The front half of a small camera's case tilts with the camera, from 47° up to 122° down, between two arms under a drone. At the tilt axis these are 43.2 mm apart, and their inner faces close in by 0.5° each toward the tail. From the centre of the tilt axis (x left, y up, z forward), it meets the rear half at z 0, and makes way for that half's two ears, which reach forward round the axis to z 4.2 and 4 mm above and below it. Four 1.4 mm thread-forming screws come through the rear half at x ±18.3, y ±15.4, and two more hold the board. It holds a 29.8 x 26.4 mm image board with its front at z -7.5 and fixing holes at (-10.5, -10.5) and (13.5, 10.5); the lens, on x 6.4, ends in a 16.4 mm rim at z 13.5. Round the lens it centres a trim ring of 25.6 mm bore and 28 mm outside, which surrounds a cover glass. The electronics give off 1.5 W, and pass it by a thermal pad to an aluminium plate in the rear half, which has gills in its top. Nothing may hang lower than y -21, and 60,000 are needed a year for dry use.

Width is tight, so the case is 42.2 mm wide and leaves 0.5 mm to each arm at the axis, and 0.35 mm where its lower edge swings back between them. Its height of 36.4 mm ends at y -18.2 with the camera level. Tilted 35° down, though, a lower front edge with only the 1.2 mm rounding of the sides would swing to y -21.8, which is 0.8 mm too low. This edge is therefore cut to a cylinder about the tilt axis, of 20.8 mm radius outside and 19.6 mm inside, and swings to y -20.8. The upper front edge is cut alike, to match. The rear half needs a change of its own, as its lower edge swings to y -23 when the camera tilts 39° up. I mould it in PC-ABS with 1.2 mm walls, as a cup 13 mm deep that opens toward the joint.

The board is screwed to two long bosses that rise from the front wall and pass the joint to z -7.5. Lens and front wall are thus set by one part, and the board can be fitted before the case is closed. The lens comes through a 17 mm hole with 0.3 mm round it. A raised disc, 25.5 mm wide and 0.6 mm high, centres the ring.

Notches in both sides take the rear half's ears with 0.1 mm of gap. The four corners hold pilot holes for the screws that join the halves.

Fifteen holes of 1.25 mm open the upper corner beside the lens, and let air through to the rear half's gills. They are only a small help with the 1.5 W: in still air, at 0.1 m/s and 20 K of warming, their 18 mm² carry off 0.04 W. The rest must leave through the rear half's plate and the walls.

The part in CadQuery (millimetres):

```python
"""Camera front, from the centre of the tilt axis: x left, y toward the tail, z up. The brief's (x, y, z) is (x, -z, y) here."""

import math
import cadquery as cq

WALL = 1.2
DRAFT = 0.6                     # degrees
FILLET = 0.6
PILOT_S = 1.1
BOSS_S = 3.0
CAMERA_W, CAMERA_H, CAMERA_Y, CAMERA_R = 42.2, 36.4, (-13, 15), 1.6
LENS_X = 6.4
RING_D = 28
CAMERA_VENT, CAMERA_VENT_D, CAMERA_VENT_PITCH, CAMERA_VENT_ROWS = (-16.4, 12.8), 1.25, 2.2, (6, 5, 4)
AXLE_END = 18.1
SWING_R = 20.8                  # the front edges' reach from the tilt axis; 21 is free below it
CAMERA_SCREWS, MODULE_SCREWS, MODULE_Y = (18.3, 15.4), [(-10.5, -10.5), (13.5, 10.5)], 7.5


def lean(height, draft=DRAFT):
    return abs(height) * math.tan(math.radians(draft))


def end_plane(depth=0):
    """Sketch x, z; depth toward the nose."""
    return cq.Workplane("XZ", origin=(0, -depth, 0))


def rounded(width, height, r):
    return cq.Sketch().rect(width, height).vertices().fillet(r)


def pilots(places, d, mouth, floor):
    """Cored holes for thread-forming screws; d is their size halfway down the screw."""
    return end_plane(mouth).pushPoints(places).circle(d / 2 + lean(2)).extrude(floor - mouth, taper=DRAFT)


def swing(wall=0):
    """The cylinder about the tilt axis that the front edges are cut to, or one a wall inside it."""
    return cq.Workplane("YZ", origin=(-30, 0, 0)).circle(SWING_R - wall).extrude(60)


def camera_ear(gap=0):
    """The rear half reaches round the tilt axis with an ear on each side."""
    points = [(-4.2 - gap, -4 - gap), (CAMERA_Y[1] - 0.6, -4.3 - gap), (CAMERA_Y[1] - 0.6, 4.3 + gap), (-4.2 - gap, 4 + gap)]
    outline = cq.Sketch().polygon(points + points[:1]).vertices("<X").fillet(3.5)
    start = AXLE_END - gap
    return cq.Workplane("YZ", origin=(start, 0, 0)).placeSketch(outline).extrude(CAMERA_W / 2 + gap * 9 - start)


def camera_room(depth, reach):
    """The hollow of one half, with a screw boss left in each corner."""
    size = 2 * reach + 3
    places = [(x + math.copysign(1.5, x), z + math.copysign(1.5, z)) for x, z in CASE_HOLES]
    blocks = end_plane().pushPoints(places).placeSketch(rounded(size, size, reach)).extrude(depth, taper=-DRAFT)
    return (
        end_plane()
        .placeSketch(rounded(CAMERA_W - 2 * WALL, CAMERA_H - 2 * WALL, CAMERA_R + 0.6 - WALL))
        .extrude(depth - WALL, taper=DRAFT)
        .cut(blocks)
        .edges("not >Y")
        .fillet(FILLET)
    )


CASE_HOLES = [(sx * CAMERA_SCREWS[0], sy * CAMERA_SCREWS[1]) for sx in (1, -1) for sy in (1, -1)]
RING_BORE = RING_D - 2.4
MASK = (RING_BORE - 0.2, 17, 0.3)

front = -CAMERA_Y[0]
case = (
    end_plane()
    .placeSketch(rounded(CAMERA_W, CAMERA_H, CAMERA_R + 0.6))
    .extrude(front, taper=DRAFT)
    .faces("<Y")
    .edges()
    .fillet(CAMERA_R - 0.4)
    .intersect(swing())
)
case = case.cut(camera_room(front, 1.6).intersect(swing(WALL)))

ear = camera_ear(0.1)
case = case.cut(ear).cut(ear.mirror("YZ"))
case = case.cut(pilots(CASE_HOLES, PILOT_S, 0, 4))

bosses = (
    end_plane(-MODULE_Y)
    .pushPoints(MODULE_SCREWS)
    .circle(BOSS_S / 2)
    .extrude(front - WALL / 2 + MODULE_Y, taper=-DRAFT)
)
case = case.union(bosses).cut(pilots(MODULE_SCREWS, PILOT_S, -MODULE_Y, 4 - MODULE_Y))

case = case.union(end_plane(front - 0.1).center(LENS_X, 0).circle((RING_BORE - 0.1) / 2).extrude(0.7))
case = case.cut(end_plane(front - 2).center(LENS_X, 0).circle(MASK[1] / 2).extrude(3))

vents = [
    (CAMERA_VENT[0] + i * CAMERA_VENT_PITCH, CAMERA_VENT[1] - row * CAMERA_VENT_PITCH)
    for row, count in enumerate(CAMERA_VENT_ROWS)
    for i in range(count)
]
case = case.cut(end_plane(front - WALL - 0.01).pushPoints(vents).circle(CAMERA_VENT_D / 2).extrude(WALL + 1.01))

result = case
```
